- Stiff middle of a single-use surgical needle, between a plastic hub and a flexible blade.
- Datum: centre of the drive pin that the hub snaps onto; x forward, z along the pin, mm.
- Hub: 3 mm thick, moulded round the rod's rear end, which may start 2.5 mm ahead of the datum. The rod must neither pull out nor turn in it.
- Blade: its shoulder is at x = 183. Behind it a tang, 0.25 mm thick and 4 mm long, widens from 0.7 to 0.9 mm toward the rear. The blade's width lies along z.
- Guide: a groove 1.7 mm wide. It starts 61 mm ahead of the drive pin at rest and 40 mm ahead at full stroke. The pin is up to 4 mm out of line with it on the way, and 2.7 mm at full stroke.
- Loads: 15 N push and 24 N pull; up to 105 N push if the needle jams.
- Gas-sterilised once.
- 1,500 a year with new instruments, and far more as cheap replacements.

The rod has to push without buckling over its free 61 mm, yet bend as the drive pin leaves the groove's line. I take a tube of 1.6 mm with a 0.3 mm wall. It buckles at π² × 193,000 × 0.273 / 61² ≈ 140 N, above the 105 N of a jam, though its bend eats into that margin. Bending is worst near full stroke: gripped stiffly by the groove, the rod would see 3 × 193,000 × 0.8 × 2.7 / 40² ≈ 780 MPa. That calls for hard-drawn 304, and is to be tested.

Both joints are made by squeezing the tube, so neither needs another piece. The rear end is flattened to 2.3 × 0.6 mm over 3 mm, and the plastic moulded round this key stops it turning or pulling out. The flat returns to the round within 1.9 mm. Hard-drawn tube tends to split along the folds when it is pressed shut, so I have its last 5 mm softened first; so near the drive pin the rod hardly bends.

The 1 mm bore takes the tang. The last 4 mm are crimped down to 1.35 mm around it, and because the tang widens toward the rear, a pull wedges it tighter.

Cut drawn tube with one softened end and two press strokes suits a cheap throwaway part.

The model, in CadQuery:

```python
"""Needle rod."""

import cadquery as cq

ROD_D, ROD_TO = 1.6, 183
ROD_WALL, ROD_FROM = 0.3, 2.5  # hard-drawn tube
KEY_L, KEY_W, KEY_RUN_OUT = 3, 2.3, 1.9  # the flattened end that keys the rod into the hub
CRIMP_D, TANG_W, TANG_ROOT_W, TANG_L = 1.35, 0.9, 0.7, 4  # the rod's end is crimped on the blade's dovetail tang
BLADE_T = 0.25


def tang():
    """The blade's tang, back from its root."""
    return (
        cq.Workplane("XZ", origin=(ROD_TO, 0, 0))
        .polyline([(0, TANG_ROOT_W / 2), (-TANG_L, TANG_W / 2), (-TANG_L, -TANG_W / 2), (0, -TANG_ROOT_W / 2)])
        .close()
        .extrude(BLADE_T / 2, both=True)
    )


def rod_outside(end_d):
    key = cq.Workplane("YZ", origin=(ROD_FROM, 0, 0)).slot2D(KEY_W, 2 * ROD_WALL).extrude(KEY_L)
    flat = key.faces(">X").val().outerWire()
    tube_from = ROD_FROM + KEY_L + KEY_RUN_OUT
    tube = cq.Workplane("YZ", origin=(tube_from, 0, 0)).circle(ROD_D / 2)
    run_out = cq.Workplane(obj=cq.Solid.makeLoft([flat, tube.val()]))
    end = cq.Workplane("YZ", origin=(ROD_TO - TANG_L, 0, 0)).circle(end_d / 2).extrude(TANG_L)
    return key.union(run_out).union(tube.extrude(ROD_TO - TANG_L - tube_from)).union(end)


crimped = True

bore_from = ROD_FROM + KEY_L + KEY_RUN_OUT
bore = (
    cq.Workplane("YZ", origin=(bore_from, 0, 0))
    .circle(ROD_D / 2 - ROD_WALL)
    .extrude(ROD_TO - bore_from - TANG_L * crimped)
)

result = rod_outside(CRIMP_D if crimped else ROD_D).cut(bore).cut(tang())
```
